On the end of an oscillating shaft, this hub swings a welding torch by ±16° with 2 N m, 2.9 N m at most, yet must slip at about 4 N m when the torch is knocked, to save the gear teeth behind it. It sits on a laminate bush 16 mm in diameter with 11.5 mm of length between the gear case and the bush's flange, and carries a steel link plate whose face stands 30.5 mm to the right of the shaft's axis, with two 5.5 mm holes 5 mm above and below that axis. Spatter falls around it, the slip torque is set once at the works, and production is 200 a year.

A rigid clamp would pass every knock on to the teeth, so the hub is a friction coupling. A 1.5 mm slit opens the 16 mm bore on the left, and a plain 6.6 mm hole crosses it 14.5 mm from the axis. The hole is not threaded, so a bolt with disc springs can squeeze the hub with a steady force, even as the laminate wears. Slip torque depends on friction, so it is set on a torque wrench, and its drift in use is still to be tested.

Bore, slit and holes are simple cuts in one block, milled from 6061 and anodised. The hub is 11 mm thick and runs free in its 11.5 mm.

To the right, a solid arm 20 mm high reaches 30.5 mm. Two M5 threads in its end, 9 mm of usable depth each, hold the link plate. A round of 11.5 mm radius keeps 3.5 mm of wall above and below the bore.

CAD program (CadQuery, mm):

```python
"""Swing hub. Origin on the swing shaft, in the hub's middle. Disc springs draw it shut, so that it slips at 4 N m, and a knock on the torch spares the wheel's teeth."""

from math import radians, tan
import cadquery as cq

PITCH = {3: 0.5, 4: 0.7, 5: 0.8, 6: 1, 8: 1.25, 10: 1.5}  # ISO 261, coarse
TAP_DRILL = {3: 2.5, 4: 3.3, 5: 4.2, 6: 5, 8: 6.8}
CLEARANCE = {3: 3.4, 4: 4.5, 5: 5.5, 6: 6.6, 8: 9, 10: 10.5}  # ISO 273
LEAD_IN = 0.3
BUSH_D = 16
SLIT = 1.5
HUB_T = 11
HUB_R = 11.5
HUB_H = 20
HUB_EAR = 21.5
HUB_ARM = 30.5
HUB_SCREW_Z = 5
HUB_CLAMP_X = -14.5


def point_of(d):
    """Length of a carbide drill's point."""
    return d / 2 * tan(radians(20))


def thread_depths(size, reach):
    """Depth of tap and drill for a screw that goes in by reach."""
    run_out = round(1.6 * PITCH[size] + 0.04, 1)
    return reach + run_out, reach + 2 * run_out


def tapped(point, size, reach):
    """The tapped hole that goes in from point along -x, as a solid to cut."""
    thread, drilled = thread_depths(size, reach)
    drill = TAP_DRILL[size]
    return (
        cq.Workplane("XY", origin=point)
        .polyline([
            (0, 0),
            (0, size / 2),
            (-thread, size / 2),
            (-thread, drill / 2),
            (-drilled, drill / 2),
            (-drilled - point_of(drill), 0),
        ])
        .close()
        .revolve(360, (0, 0, 0), (1, 0, 0))
    )


bar = cq.Workplane("XY").box(HUB_ARM + HUB_EAR, HUB_T, HUB_H).translate(((HUB_ARM - HUB_EAR) / 2, 0, 0))
slit = cq.Workplane("XY").box(HUB_EAR, HUB_T, SLIT).translate((-HUB_EAR / 2, 0, 0))
clamp_hole = (
    cq.Workplane("XY", origin=(HUB_CLAMP_X, 0, 0))
    .circle(CLEARANCE[6] / 2)
    .extrude(HUB_H / 2, both=True)
)
arm_screw = tapped((HUB_ARM, 0, HUB_SCREW_Z), 5, 9)

result = (
    cq.Workplane("XZ")
    .circle(HUB_R)
    .extrude(HUB_T / 2, both=True)
    .union(bar)
    .edges("|Y")
    .filter(lambda e: abs(e.Center().x) < HUB_R)
    .fillet(3.2)
    # the bush's seat, with its lead-in
    .faces(">Y")
    .workplane(origin=(0, 0, 0))
    .cskHole(BUSH_D, BUSH_D + 2 * LEAD_IN, 90)
    .cut(slit)
    .cut(clamp_hole)
    .cut(arm_screw)
    .cut(arm_screw.mirror("XY"))
)
```
